Slack chain can stick in a hoist's chain wheel and be carried round, so a fixed finger must lift it out; one per hoist, 60 a year. From the wheel's axis, the wheel has a central groove 5 mm wide with its floor at 11.5 mm radius, the surrounding housing bore is 32 mm in radius, and two strands with links 13.7 mm wide hang 19.1 mm to either side. The finger stands below the axis in a 4.3 mm slot of the chain guide, where two 2.5 mm pins at (±6, -28.5) mm hold it, in an oily, closed chamber.

To get under a link, the finger has to reach into the groove almost to its floor. A 4 mm plate leaves 0.5 mm on each side of the groove and fits the guide's slot.

Its upper edge is hollowed to 12.1 mm radius, 0.6 mm clear of the groove floor. This leaves two horns that rise beside the wheel's core to 7.5 mm below the axis. One stands at each strand, so the plate works in both directions of rotation and cannot be fitted the wrong way round.

It is 21 mm wide, which leaves 1.7 mm to the links on either side. The lower edge follows the housing bore with 0.3 mm of play.

C45 resists the rubbing links better than mild sheet. The outline is laser-cut, the pin holes are drilled to size, and the piece is tumbled and oiled.

CAD program (build123d, mm):

```python
"""Chain stripper."""

from build123d import *

CHAMBER_D = 64
STRIPPER_W, STRIPPER_T, STRIPPER_TIP, STRIPPER_PLAY, STRIPPER_PINS = 21, 4, 7.5, 0.6, [(-6, -28.5), (6, -28.5)]
CHAIN_GROOVE = (23, -2.5, 5)
Z = Vector(0, 0, 1)
ON = (Align.CENTER, Align.CENTER, Align.MIN)
CUT = Mode.SUBTRACT


def level(spots, z, about=(0, 0)):
    return [(about[0] + x, about[1] + y, z) for x, y in spots]


def bosses(spots, way, diameter, length, mode=Mode.ADD):
    with Locations(*[Plane(spot, z_dir=way).location for spot in spots]):
        Cylinder(diameter / 2, length, align=ON, mode=mode)


def holes(spots, way, diameter, depth):
    bosses(spots, way, diameter, depth, CUT)


def disc(diameter, z0, z1, at=(0, 0), mode=Mode.ADD):
    bosses([(*at, z0)], Z, diameter, z1 - z0, mode)


def block(x, y, z, mode=Mode.ADD):
    with Locations((x[0], y[0], z[0])):
        Box(x[1] - x[0], y[1] - y[0], z[1] - z[0], align=Align.MIN, mode=mode)


def span(size, middle=0):
    return (middle - size / 2, middle + size / 2)


with BuildPart() as stripper:
    block(span(STRIPPER_W), (-CHAMBER_D / 2, -STRIPPER_TIP), (0, STRIPPER_T))
    disc(CHAMBER_D - STRIPPER_PLAY, 0, STRIPPER_T, mode=Mode.INTERSECT)
    disc(CHAIN_GROOVE[0] + 2 * STRIPPER_PLAY, 0, STRIPPER_T, mode=CUT)
    holes(level(STRIPPER_PINS, 0), Z, 2.5, STRIPPER_T)

result = stripper.part
```
